To open and close the chuck of a dividing head, the operator turns a pinion in the chuck's rim. The loose tool for this needs a shank, to be designed here; its hand bar is a separate piece.

- Drive the pinion through its square socket, 11 mm across flats and 13 mm deep. The socket's mouth is the datum for lengths.
- Carry 110 N m from the bar to the socket.
- Hold the bar by its middle, square to the shank, so that it can't slide out. The bar is 12.03 mm in diameter over its middle 20 mm and 11.8 mm beyond.
- Keep the bar clear of a lever on the housing, which reaches up to 115 mm outward from the socket's mouth as it swings.
- Go in and out easily by hand, with oil and fine chips about.
- 600 are needed a year.

The square is the weakest section, so it decides the steel. At 10.8 mm across flats, 110 N m gives 110,000 / (0.208 × 10.8³), or about 420 MPa in shear. That calls for hardened 42CrMo4. The shank is turned from bar, then the square is milled and the cross hole drilled and reamed, as a drill alone can cut too wide for a press fit.

The square has 0.2 mm of play in the socket and chamfered corners at its tip, so it enters easily. It is 14 mm long, 1 mm more than the socket, which keeps the shoulder off the pinion.

Behind the square the nose is 15 mm in diameter, then widens to 20 mm. The full 20 mm gives the bar its whole tight length and leaves 4 mm of steel on each side of the 12 mm hole; 15 mm would leave only 1.5 mm. The hole is 0.03 mm smaller than the bar's middle, so the bar is a press fit.

The hole's centre is 145 mm from the tip. With the key home, the bar's near side is 126 mm from the socket's mouth, 11 mm beyond the lever's furthest reach.

The part in OpenSCAD (millimetres):

```openscad
// Chuck key. z = 0 is its tip, 13 mm inside the socket's mouth when the key is home.

$fn = 96;

SLIP = 0.2;
SQUARE = 11;
SQUARE_L = 13;
WRENCH_D = 20;
WRENCH_L = 160;
WRENCH_NOSE = 15;
WRENCH_BAR_AT = 145;
BAR_D = 12;
NOSE_CHAMFER = 1;
END_CHAMFER = 1.5;
eps = 0.01;

module wrench() {
    rotate_extrude()
        polygon([
            [0, 0],
            [WRENCH_NOSE / 2 - NOSE_CHAMFER, 0],
            [WRENCH_NOSE / 2, NOSE_CHAMFER],
            [WRENCH_NOSE / 2, 2 * SQUARE_L],
            [WRENCH_D / 2, 3 * SQUARE_L],
            [WRENCH_D / 2, WRENCH_L - END_CHAMFER],
            [WRENCH_D / 2 - END_CHAMFER, WRENCH_L],
            [0, WRENCH_L],
        ]);
}

// What is cut away around the square.
module square_cutter() {
    translate([0, 0, -eps])
        linear_extrude(SQUARE_L + 1 + eps)
            difference() {
                circle(d = WRENCH_D);
                square(SQUARE - SLIP, center = true);
            }
}

difference() {
    wrench();
    square_cutter();
    translate([0, 0, WRENCH_BAR_AT])
        rotate([0, 90, 0])
            cylinder(d = BAR_D, h = WRENCH_D + 2, center = true);
}
```
